Right half of a cargo drone's streamlined body, kept outdoors in sun and sea air; frames inside carry the loads; 60 a year. Datum in mm: x aft from the nose, y right, z up from the ground.
- Form: about 1,200 long, 135 wide, z 122–456; joins the left half at y 0 and a cap at x 8.
- Doors: x 285–558 and 592–895, z 196–386, corners R20; 9 mm hinge stalks at x 345, 498, 652, 835, z 186.
- Propeller: keep x > 1,150, z > 302 open.
- 20 mm legs cross the belly near x 554 and 891, y 77, swinging 2 each way.
- Belly, y 0: camera hub 22 at x 266, peg 5 at x 241.
- Crown: flanges 24 at x 715, 886, y 32; plugs 20, 14, 20 at x 783, 808, 833, and one needing 16 at x 550, all y 14.
- Side (x, z): port 4 (80, 250), switch 12 (245, 345), button 16 (240, 264), cooling air (935, 286–330).

This is a large, thin, doubly curved cover that frames inside will stiffen, so I form it from sheet over one tool. ASA keeps its strength and colour in sunlight. The wall is 1.2 mm.

Splitting the body on its middle plane lets each half come off the tool, and the surface leans in by 2.6° from that seam to help it release. The edge stops 0.08 mm short of the middle, which leaves room for glue between the halves.

Everything else is routed or drilled after forming. The leg openings are 28 mm, cut along the leg at mid-swing: 4 mm all round, of which the swing uses 2. The hinge stalks and the post flanges each get 1 mm more than their diameter. Cooling air enters through three 14 mm holes, one above the other. The corner for the propeller is cut with a 9 mm radius, so that no crack starts there.

The model, in CadQuery:

```python
"""Right shell."""

import math
import cadquery as cq

BOND, SEAM = 0.1, 0.08  # glue line; each half's share of the one in a butt seam
SLIP = 0.2  # play of the stop button in its hole
POD = [  # x, half width, belly, crown, height of the widest line, fullness
    (0, 0, 243, 243, 243, 2), (4, 13, 228, 261, 243, 2), (20, 33, 205, 290, 244, 2), (50, 56, 180, 324, 247, 2.1),
    (100, 82, 155, 367, 252, 2.2), (160, 103, 135, 405, 258, 2.3), (230, 119, 125, 432, 264, 2.5), (310, 130, 122, 449, 270, 2.7),
    (420, 135, 122, 456, 275, 2.8), (560, 135, 122, 453, 278, 2.8), (750, 135, 122, 445, 280, 2.8), (900, 131, 123, 442, 284, 2.8),
    (1000, 117, 132, 439, 295, 2.8), (1070, 99, 154, 437, 310, 2.8), (1120, 81, 186, 434, 326, 2.8), (1160, 62, 230, 430, 340, 2.7),
    (1190, 43, 274, 423, 352, 2.5), (1215, 14, 325, 402, 362, 2.2)]
POD_WALL = 1.2
POD_DRAFT = 2.6  # each half leans in from the seam
NOTCH_X, NOTCH_Z, NOTCH_R = 1150, 302, 9  # the corner that is cut away for the pusher
BATTERY_DOOR, CARGO_DOOR = (285, 558), (592, 895)  # from x, to x, on the right side
DOOR_Z = (196, 386)
DOOR_R = 20
DOOR_HINGE = (128, 186)
HINGE_IN = 60
STALK_D = 9
AIR_INLETS, AIR_INLET_D = [(935, z) for z in (286, 308, 330)], 14  # x, z on the right side, abreast of the pusher's controller
SWITCH_XZ, STOP_XZ, STOP_D = (245, 345), (240, 264), 16  # arming switch and stop button, on the right side
STATIC_XZ = (80, 250)
STATIC_D = 4
NOSE_CAP = 8
SKID_Y = 200
SKID_Z = 9
LEG_X = (601, 938)
LEG_RAKE = 20
LEG_SPLAY = 44
LEG_HOLE = 28
LEG_PIVOT = 210
LEG_SWING = 9
WING_Z = 462
ROOT_RIB_Y = 32
WING_BOLTS = ((715, 467.5), (886, 457.5))
POST_FLANGE = (24, 2)
RISER_X, RISER_Y, RISER_D = (783, 808, 833), 14, (22, 16, 22)  # holes in the pod's crown that pass the harness with its plugs
ANTENNA_X = 550
ANTENNA_Z = 456
CAMERA_X = 266
STOP_PEG_D = 5
PAN_STOP_R = 25
PAN_ARM_Z = 111
PAN_HOLE = 27


def tan(degrees):
    return math.tan(math.radians(degrees))


def polar(r, degrees):
    return r * math.cos(math.radians(degrees)), r * math.sin(math.radians(degrees))


def at(x, y, z):
    return cq.Location(cq.Vector(x, y, z))


def turn_x(degrees):
    return cq.Location(cq.Vector(0, 0, 0), cq.Vector(1, 0, 0), degrees)


FLIP = turn_x(180)
ALONG_Y = turn_x(-90)


def block(xs, ys, zs, r=0):
    """A box between two x, two y and two z, its edges along y rounded by r."""
    box = (
        cq.Workplane("XY")
        .box(xs[1] - xs[0], ys[1] - ys[0], zs[1] - zs[0], centered=False)
        .translate((xs[0], ys[0], zs[0]))
    )
    return box.edges("|Y").fillet(r) if r else box


POD_ROWS = [(math.sqrt(row[0]), *row[1:]) for row in POD]  # spaced by the root of x, which rounds the nose
POD_RATES = [[(q - p) / (b[0] - a[0]) for p, q in zip(a, b)] for a, b in zip(POD_ROWS, POD_ROWS[1:])]
POD_SLOPES = [POD_RATES[0], *([2 * p * q / (p + q) if p * q > 0 else 0 for p, q in zip(a, b)] for a, b in zip(POD_RATES, POD_RATES[1:])), POD_RATES[-1]]


def pod_surface(x, angle):
    """A point of the right side; the angle runs from -90 at the belly to 90 at the crown."""
    k = min(sum(row[0] <= math.sqrt(x) for row in POD_ROWS), len(POD) - 1) - 1
    step = POD_ROWS[k + 1][0] - POD_ROWS[k][0]
    t = (math.sqrt(x) - POD_ROWS[k][0]) / step
    _, half, belly, crown, widest, full = [
        (1 + 2 * t) * (1 - t) ** 2 * a + t * (1 - t) ** 2 * step * p + t * t * (3 - 2 * t) * b + t * t * (t - 1) * step * q
        for a, b, p, q in zip(POD_ROWS[k], POD_ROWS[k + 1], POD_SLOPES[k], POD_SLOPES[k + 1])]
    c, s = polar(1, angle)
    r = (abs(c) ** full + abs(s) ** full) ** (-1 / full)
    y = half * r * c
    return cq.Vector(x, y, widest + ((crown - widest if s > 0 else widest - belly) - y * tan(POD_DRAFT)) * r * s)


def pod_normal(x, angle):
    return (pod_surface(x, angle + 0.1) - pod_surface(x, angle - 0.1)).cross(pod_surface(x + 0.01, angle) - pod_surface(x, angle)).normalized()


def pod_point(x, angle, depth=0):
    """The point at x that lies depth under the surface."""
    above, point = x, pod_surface(x, angle)
    for _ in range(4 if depth else 0):
        point = pod_surface(above, angle) - pod_normal(above, angle) * depth
        above = max(above + x - point.x, 0.01)
    return cq.Vector(x, point.y, point.z)


def root_of(rising, low, high):
    for _ in range(24):
        middle = (low + high) / 2
        low, high = (middle, high) if rising(middle) < 0 else (low, middle)
    return low


def pod_side(x, z):
    """The place on the right side at x and z; its z points outward."""
    angle = root_of(lambda a: pod_surface(x, a).z - z, -90, 90)
    return cq.Location(cq.Plane(pod_surface(x, angle), normal=pod_normal(x, angle)))


def pod_section(x, depth):
    """The right half of a section, run on past the seam."""
    points = [pod_point(x, 12.5 * k, depth) for k in range(-8, 9)]
    return cq.Wire.assembleEdges([
        cq.Edge.makeSpline(points, parameters=list(range(17))),
        cq.Edge.makeLine(points[-1], points[0]),
    ])


def pod_stations(depth):
    length = POD[-1][0] - 5 - 2 * abs(depth)
    return [max(depth, 0) + 0.3 + length * (1 - math.cos(math.pi * k / 40)) / 2 for k in range(41)]


def pod_half(depth=0):
    """All of the right half that lies deeper than depth, run on past the seam."""
    return cq.Workplane(obj=cq.Solid.makeLoft([pod_section(x, depth) for x in pod_stations(depth)]))


LEG_WAY = cq.Vector(-tan(LEG_RAKE), -tan(LEG_SPLAY), 1).normalized()


def door_prism(door):
    """The outline of a door opening, run through the right half."""
    return block(door, (60, 150), DOOR_Z, DOOR_R)


def door_hinges(door):
    return [at(x, *DOOR_HINGE) for x in (door[0] + HINGE_IN, door[1] - HINGE_IN)]


def leg_hole(x):
    """Round the leg in the middle of its swing."""
    leg = cq.Location(cq.Plane(cq.Vector(x, SKID_Y, SKID_Z), cq.Vector(1, 0, 0) - LEG_WAY * LEG_WAY.x, LEG_WAY))
    return leg * at(0, 0, LEG_PIVOT) * turn_x(LEG_SWING / 2) * at(0, 0, -52) * FLIP


PAN_HOLES = [(d, 20, at(x, 0, PAN_ARM_Z) * FLIP) for d, x in ((PAN_HOLE, CAMERA_X), (STOP_PEG_D + 1, CAMERA_X - PAN_STOP_R))]
RISER_HOLES = [(d, 22, at(x, RISER_Y, WING_Z - 10)) for x, d in zip(RISER_X, RISER_D)]
ANTENNA_HOLE = (16, 14, at(ANTENNA_X, RISER_Y, ANTENNA_Z))  # passes the receiver's plug


def shell_holes():
    """(diameter, depth, place) of the holes in the shell."""
    holes = [*PAN_HOLES, *RISER_HOLES, ANTENNA_HOLE, *((LEG_HOLE, 50, leg_hole(x)) for x in LEG_X)]
    holes += [(POST_FLANGE[0] + 1, 22, at(x, ROOT_RIB_Y, WING_Z - 10)) for x, _ in WING_BOLTS]
    sides = [(STATIC_D + BOND, STATIC_XZ), (12.2, SWITCH_XZ), (STOP_D + SLIP, STOP_XZ), *((AIR_INLET_D, xz) for xz in AIR_INLETS)]
    holes += [(d, 10, pod_side(*xz) * at(0, 0, 3)) for d, xz in sides]
    holes += [(STALK_D + 1, 20, hinge * ALONG_Y) for door in (BATTERY_DOOR, CARGO_DOOR) for hinge in door_hinges(door)]
    return holes


shell = (
    pod_half()
    .intersect(block((NOSE_CAP, 1300), (SEAM, 200), (0, 600)))
    .cut(pod_half(POD_WALL))
    .cut(block((NOTCH_X, NOTCH_X + 100), (-10, 100), (NOTCH_Z, NOTCH_Z + 200), NOTCH_R))
    .cut(door_prism(BATTERY_DOOR))
    .cut(door_prism(CARGO_DOOR))
)
for d, depth, place in shell_holes():
    drill = cq.Solid.makeCylinder(d / 2, depth, cq.Vector(0, 0, -depth))
    shell = shell.cut(cq.Workplane(obj=drill.moved(place)))

result = shell
```
